- Carries a toy quadcopter's propeller and its gear, and passes the lift to the arm.
- Datum: top face of the upper bush, on the axis; z up, mm.
- Two bronze bushes, bore 2.04: z 0 to -3 and -6 to -9.
- Below them, a 0.3 washer and a DIN 6799 1.5 clip, 0.4 thick, must stop the shaft rising more than 0.4.
- Gear: pressed on from above, underside at z 0.9. Tooth load 1.1 N sideways at z 2.1.
- Propeller: clamped down on the gear by an M2 locknut, z 21.7 to 23.9.
- Dome: screws onto the same thread from z 24.8; its tapped hole is 6 deep.
- Lift 0.65 N, 5,100 rpm, dry air, occasional blade strikes.
- 400,000 needed a year.

At this number the shaft is headed from stainless wire, which upsets a flange 3.4 mm across and 0.9 mm thick without cutting the bar down to 2 mm. The flange does two jobs: it rests on the upper bush when the aircraft stands, and it sets the gear's height.

The rest is a plain 2.0 mm rod, 41.1 mm long, with its journal ground to run in the bushes. Tooth load bends it by 1.1 × 3.6 = 4 N mm at the upper bush, about 5 MPa, so blade strikes are the harder load.

A groove 0.5 mm wide and 1.5 mm across is turned with its upper edge at z -9.55. Washer and clip then leave 0.35 mm of end play, of which 0.1 mm is the clip's slack in the groove.

The M2 thread is rolled over the top 9 mm. That covers the locknut and leaves about 5 mm for the dome. Chamfered ends start the nut and the bushes.

The model, in CadQuery:

```python
"""Rotor shaft. The brief's datum, the top face of the upper bush, is at z 4.5 here: take 4.5 off for the brief's heights."""

import cadquery as cq

SHAFT_D = 2.0
SHAFT_LOW = -6.6
SHAFT_TOP = 34.5
FLANGE_D, FLANGE_Z, FLANGE_H = 3.4, 4.5, 0.9
BUSH_RIM = 0.5
TUBE_END = 4.0
WASHER_T, END_PLAY, GROOVE_D, GROOVE_W = 0.3, 0.25, 1.5, 0.5  # ISO 7089 M2 and DIN 6799 1.5
GROOVE_TOP = -TUBE_END - BUSH_RIM - END_PLAY - WASHER_T

shaft = (
    cq.Workplane("XY", origin=(0, 0, SHAFT_LOW))
    .circle(SHAFT_D / 2)
    .extrude(SHAFT_TOP - SHAFT_LOW)
    .edges("%CIRCLE")
    .chamfer(0.25)
)
flange = cq.Workplane("XY", origin=(0, 0, FLANGE_Z)).circle(FLANGE_D / 2).extrude(FLANGE_H)
groove = (
    cq.Workplane("XY", origin=(0, 0, GROOVE_TOP))
    .circle(SHAFT_D / 2)
    .circle(GROOVE_D / 2)
    .extrude(-GROOVE_W)
)

result = shaft.union(flange).cut(groove)
```
